Loose drying beads, 1.6 to 2.5 mm across, rub to dust if they can move. In a gas cartridge, a filter layer at each end of the bed has to keep them tight and hold back what dust there is.

- It lies between a mesh screen, 28.5 mm across and 0.4 mm thick, and the beads.
- The tube round it has a 29.8 mm bore. A rolled bead narrows this to 28.8 mm, from the cap's face to about 2.2 mm beyond it.
- Dust must not slip past the rim.
- Dry gas at -40 to +74 °C passes through with little loss.
- Two go in each cartridge, 3,000 a year.

The layer has to be springy, porous and clean at its edge, which suits polyester felt. It is cut as a plain disc on a steel-rule die, and the same disc serves both ends.

At 30 mm across it is slightly larger than the 29.8 mm bore, so its rim touches all round. The tube's rolled bead then pinches that rim, and dust has no open path past it.

I make it 3 mm thick. Pressed by 0.6 mm at assembly, it keeps pushing on the beads as they settle. The thickness also takes it past the 2.2 mm reach of the rolled bead, so the pinch falls on felt and not on the sieve.

CAD program (build123d, mm):

```python
"""Filter pad."""

from build123d import *

PAD_D = 30
PAD_T = 3
UP = (Align.CENTER, Align.CENTER, Align.MIN)
d = PAD_D
height = PAD_T

with BuildPart() as part:
    Cylinder(d / 2, height, align=UP)

result = part.part
```
